Each arm of our toy robot hangs from a plate that bolts onto the body, so that the arm can be built separately. We need 100,000 a year, the same for left and right.

Datum: the arm's upright M4 swivel screw; x forward, y toward the body, in mm. Two M4 screws at (±10, 10) fix the plate to a flat connector beneath it, which spans x = −15 to 15 and y = 5 to 25. A third M4 screw at (−10, 0) holds a domed cap on a 4 mm spacer. The cap's front must come to rest on your plate about 15 ahead of the swivel; its tip runs on over the slope, to about x = 26.

In front, the shoulder should fall away at 45° for at least 20, and take add-ons on our 10 mm grid. The arm can apply 90 N mm fore and aft.

The flat part carries a 2 × 3 grid of 4.2 mm holes. The inner column takes the body screws; the outer one takes the swivel and the cap. The pattern is symmetrical side to side, so one piece serves both shoulders.

The plate is 20 mm wide and bends down by 45° at x = 15.5. The corner of the bend lies just past the connector's front edge at 15, so the plate rests flat on it. The bend also gives the cap a ridge to rest on.

The sloping part is 22 mm long, with four more holes. They are 10 mm apart both ways, so grid pieces fit. With the cap on, the outer hole nearer the bend lies under its tip, with about 1.7 mm of room: too little for a screw's 2 mm head. The other three stay free.

The material is 0.7 mm DC01, pierced, bent and parted in one die, then tumbled and nickel plated. Across two holes the modulus is 11.6 × 0.7² / 6 = 0.95 mm³. The arm's 90 N mm gives 95 N/mm², about two thirds of the least yield of DC01, 140 N/mm².

The model, in build123d:

```python
"""Shoulder plate, drawn upside down: z = 0 is its top face, and z points down.
y points forward. The origin lies midway between the two columns of holes, 5 mm from the swivel toward the body."""

import math
from typing import NamedTuple
from build123d import *

PITCH = 10
HOLE = 4.2
T = 0.7
BEND_R = 0.7
STRIP_W = 10
END = STRIP_W / 2  # last hole to the end of a strip or plate
PLATE_R = 1.5
OBTUSE = 45
SLOPE_AT, SLOPE_HOLE = 15.5, 7


class Flange(NamedTuple):
    """A leg folded up at y = at. Its length and its holes (x, from, to) count from the outer corner."""
    at: float
    length: float
    holes: list
    angle: float = 90


class Sheet(NamedTuple):
    """A steel piece that lies on z = 0: width along x, from y = span[0] to span[1], free corners rounded."""
    width: float
    span: tuple
    holes: list
    corner: float = END
    flanges: tuple = ()
    t: float = T


def row(count):
    return [(k - (count - 1) / 2) * PITCH for k in range(count)]


def grid(across, along):
    return [(x, y, y) for x in row(across) for y in row(along)]


def holes_from(first, count=1):
    return [(first + k * PITCH,) * 2 for k in range(count)]


SHOULDER_PLATE = Sheet(2 * PITCH, (-1.5 * PITCH, SLOPE_AT), grid(2, 3), PLATE_R,
                       (Flange(SLOPE_AT, SLOPE_HOLE + PITCH + END, [(x, *h) for x in row(2) for h in holes_from(SLOPE_HOLE, 2)], OBTUSE),))


def polar(length, degrees):
    return Vector(length * math.cos(math.radians(degrees)), length * math.sin(math.radians(degrees)))


def setback(flange):
    """From the outer corner of a bend to where its radius ends."""
    return (BEND_R + T) * math.tan(math.radians(flange.angle / 2))


def perforated(width, y0, y1, corner, free_ends, holes):
    """A flat run of steel with its holes and slots; the corners at its free ends are rounded."""
    low, high = (y if y in free_ends else y + out * 2 * corner for y, out in ((y0, -1), (y1, 1)))
    with BuildSketch(mode=Mode.PRIVATE) as run:
        with Locations((0, (low + high) / 2)):
            if corner < width / 2:
                RectangleRounded(width, high - low, corner)
            else:
                SlotOverall(high - low, width, rotation=90)
        with Locations((0, (y0 + y1) / 2)):
            Rectangle(2 * width, y1 - y0, mode=Mode.INTERSECT)
        for x, start, stop in holes:
            with Locations((x, (start + stop) / 2)):
                if stop > start:
                    SlotCenterToCenter(stop - start, HOLE, rotation=90, mode=Mode.SUBTRACT)
                else:
                    Circle(HOLE / 2, mode=Mode.SUBTRACT)
    return run.sketch


sheet = SHOULDER_PLATE

bent = {f.at: f for f in sheet.flanges}
y0, y1 = (y - math.copysign(setback(bent[y]), y) if y in bent else y for y in sheet.span)
base = perforated(sheet.width, y0, y1, sheet.corner, [y for y in sheet.span if y not in bent], sheet.holes)
with BuildPart() as part:
    extrude(base, sheet.t, dir=(0, 0, 1))
    for flange in sheet.flanges:
        side = math.copysign(1, flange.at)
        root = flange.at - side * setback(flange)
        with BuildSketch(Plane.XZ.offset(-root)):
            Rectangle(sheet.width, T, align=(Align.CENTER, Align.MIN))
        revolve(axis=Axis((0, root, T + BEND_R), (side, 0, 0)), revolution_arc=flange.angle)
        lean = polar(1, flange.angle)
        face = Plane((0, flange.at, 0), x_dir=(side, 0, 0), z_dir=(0, -side * lean.Y, lean.X))
        leg = perforated(sheet.width, setback(flange), flange.length, sheet.corner, [flange.length], flange.holes)
        extrude(face * leg, T, dir=face.z_dir)

result = part.part
```
